Please design the cotter that locks a turnable sleeve in our rotary table. The sleeve carries the dividing worm. Half a turn of one M6 screw must free it, yet the sleeve may not slide out while it is loose.

All sizes are from the sleeve's axis, which lies level. The sleeve is 42 mm in diameter and has a groove 20 mm wide with a 30 mm neck. The housing has an upright 20 mm bore, centred on the groove and 19 mm to the side of the axis. It runs from 4 to 29.5 mm below the axis and is open underneath. The M6 screw comes down from above and ends 26 mm below the axis.

The worm pushes the sleeve lengthwise with 510 N, either way. Coolant gets in. We need 600 a year.

One pin can do both jobs: its sides hold the sleeve lengthwise in the groove, and its top clamps the neck. It is turned from C45 to 19.94 mm, which leaves 0.06 mm of play in groove and bore, then blackened.

It is 23 mm long and sits from 6 to 29 mm below the axis. The 2 mm free above it lets the screw draw it up until it bears on the neck.

One side is hollowed to the neck's 15 mm radius, so it bears over a surface and not on an edge. The hollow also keeps the cotter from turning with its screw. At the top it leaves about 2.2 mm of steel beside the thread.

The M6 thread runs right through, and the screw engages 20 mm of it. Half a turn lowers the cotter 0.5 mm. That frees the neck, while the pin still stands in the groove.

CAD program (build123d, mm):

```python
"""Cotter. The origin is on its own axis, level with the sleeve's axis, which runs along y at x = -19; z points up."""

from build123d import *

EDGE = 0.5
SLEEVE_NECK = 30
COTTER_OFFSET = 19
COTTER_D = 20
COTTER_TOP = -6
COTTER_FOOT = -29
DOWN = (Align.CENTER, Align.CENTER, Align.MAX)


def hole(d, depth, above=0):
    """A plain hole down from each current location."""
    with Locations((0, 0, above)):
        Cylinder(d / 2, depth + above, align=DOWN, mode=Mode.SUBTRACT)


def stepped(start, *steps, bore=False):
    """The outline (r, z) of steps (diameter, end[, chamfer]), with every standing edge broken."""
    way, points = -1 if bore else 1, []
    for k, (d, end, *own) in enumerate(steps):
        r, c = d / 2, own[0] if own else EDGE
        first = c and (k == 0 or way * (d - steps[k - 1][0]) > 2 * c)
        last = c and (k == len(steps) - 1 or way * (d - steps[k + 1][0]) > 2 * c)
        points += [(r - way * c, start), (r, start + c)] if first else [(r, start)]
        points += [(r, end - c), (r - way * c, end)] if last else [(r, end)]
        start = end
    return points


def section(outside, inside=None):
    """The half section between two outlines (r, z), ready to revolve."""
    inside = inside or [(0, outside[0][1]), (0, outside[-1][1])]
    return Face(Wire.make_polygon([(r, 0, z) for r, z in outside + inside[::-1]]))


COTTER = stepped(COTTER_FOOT, (COTTER_D - 0.06, COTTER_TOP))

with BuildPart() as cotter:
    revolve(section(COTTER))
    with Locations((0, 0, COTTER_TOP)):
        hole(6, COTTER_TOP - COTTER_FOOT)
    with Locations(Location((-COTTER_OFFSET, 0, 0), (90, 0, 0))):  # the hollow that is drawn up against the sleeve's neck
        Cylinder(SLEEVE_NECK / 2, COTTER_D, mode=Mode.SUBTRACT)

result = cotter.part
```
